- Spans a banknote counter's path, carries two counting lamps and keeps fast notes from rising.
- Datum: the lower note guide's surface; x from the middle, y against the notes' run, z up.
- Light sensors look up at x = ±29, y = 53.5. The lamps, 5 mm across and 7.6 mm long with a 5.8 mm collar, must face them. Their leads leave to the left.
- Side plates: x = 94 to 95.5 on both sides, each with a slot 10.4 mm along y and 2.4 mm high, centred at y = 53.5, z = 10.5.
- Tyres: radius 18 mm round (y, z) = (27, 18.7), and radius 19 mm round (79.5, 25.7).
- Handle runners pass behind y = 61.4 beyond x = ±91.
- Notes are 0.1 mm thick, may be creased, and arrive at 1.3 to 2.7 m/s.
- The plates are fitted one after the other, from the sides.
- 30,000 a year.

The space between the two rows of tyres settles the section: 15 mm along the path and 8.5 mm high, which leaves 2.3 mm to the nearer tyres. It is moulded in ABS as a trough with 2 mm walls. The trough opens upward, so the lamps' leads can lie in it, away from the notes.

Its underside is 3 mm above the guide. That lets creased notes pass but stops them from climbing, and 3 mm radii along both lower edges lead them under.

Each lamp drops into a tube. The first 3 mm of its bore, 5.1 mm wide, aim the lamp, and the rest opens slightly toward the lens.

A tab of 10 x 2 mm at each end enters the side plate's slot and reaches 1 mm beyond it. Once both plates are on, the bridge is caught, and no screws are needed. The tabs lie at the rim, where the mould parts.

The model, in FreeCAD:

```python
"""Lamp bridge. The upper note guide; it carries the two counting lamps."""

from math import radians, tan
import FreeCAD as App
import Part
from FreeCAD import Vector

SIDES = (-1, 1)
SHEET = 1.5
DRAFT = 1
INSIDE = 94
OUTSIDE = INSIDE + SHEET
HALF = INSIDE - 0.5
BEAM_Y = 53.5
BEAMS = [(side * 29, BEAM_Y) for side in SIDES]
EYE_SEAT = 5.1
EYE_GRIP = 3
EYE_TUBE = 8
BRIDGE_Z = 3
BRIDGE_TOP = 11.5
BRIDGE_W = 15


def post(d, start, end):
    """A round boss along z, d across at its end, with draft."""
    height = end - start
    return Part.makeCone(d / 2 + height * tan(radians(DRAFT)), d / 2, height, Vector(0, 0, start))


def eye_seat(top):
    """Aims a 5 mm optical part, which is glued in, and opens out toward its lens."""
    grip = Part.makeCylinder(EYE_SEAT / 2, EYE_GRIP, Vector(0, 0, top - EYE_GRIP))
    flare = Part.makeCone(EYE_SEAT / 2 + 0.1, EYE_SEAT / 2, 9 - EYE_GRIP, Vector(0, 0, top - 9))
    return grip.fuse(flare)


def outline(length, width, z):
    """A rectangular wire at height z, centred on the beams' line."""
    x, y = length / 2, width / 2
    return Part.makePolygon([
        Vector(-x, BEAM_Y - y, z),
        Vector(x, BEAM_Y - y, z),
        Vector(x, BEAM_Y + y, z),
        Vector(-x, BEAM_Y + y, z),
        Vector(-x, BEAM_Y - y, z),
    ])


def bridge_room(t):
    length, width = 2 * (HALF - t), BRIDGE_W - 2 * t
    height = BRIDGE_TOP - BRIDGE_Z - t
    draft = height * tan(radians(DRAFT))
    bottom = outline(length - 2 * draft, width - 2 * draft, BRIDGE_Z + t)
    top = outline(length, width, BRIDGE_TOP)
    return Part.makeLoft([bottom, top], True, True)


part = bridge_room(0)
long_bottom_edges = [
    e for e in part.Edges
    if e.Length > BRIDGE_W and all(abs(v.Z - BRIDGE_Z) < 1e-4 for v in e.Vertexes)
]
part = part.makeFillet(3, long_bottom_edges)
part = part.cut(bridge_room(2))

for side in SIDES:
    length = OUTSIDE - HALF + 2
    x = side * (HALF + OUTSIDE) / 2
    tab = Part.makeBox(length, 10, 2, Vector(x - length / 2, BEAM_Y - 5, BRIDGE_TOP - 2))
    part = part.fuse(tab)

for x, y in BEAMS:
    part = part.fuse(post(EYE_TUBE, BRIDGE_Z + 1, BRIDGE_TOP).translated(Vector(x, y, 0)))
    part = part.cut(eye_seat(BRIDGE_TOP).translated(Vector(x, y, 0)))

result = part.removeSplitter()
Part.show(result)
```
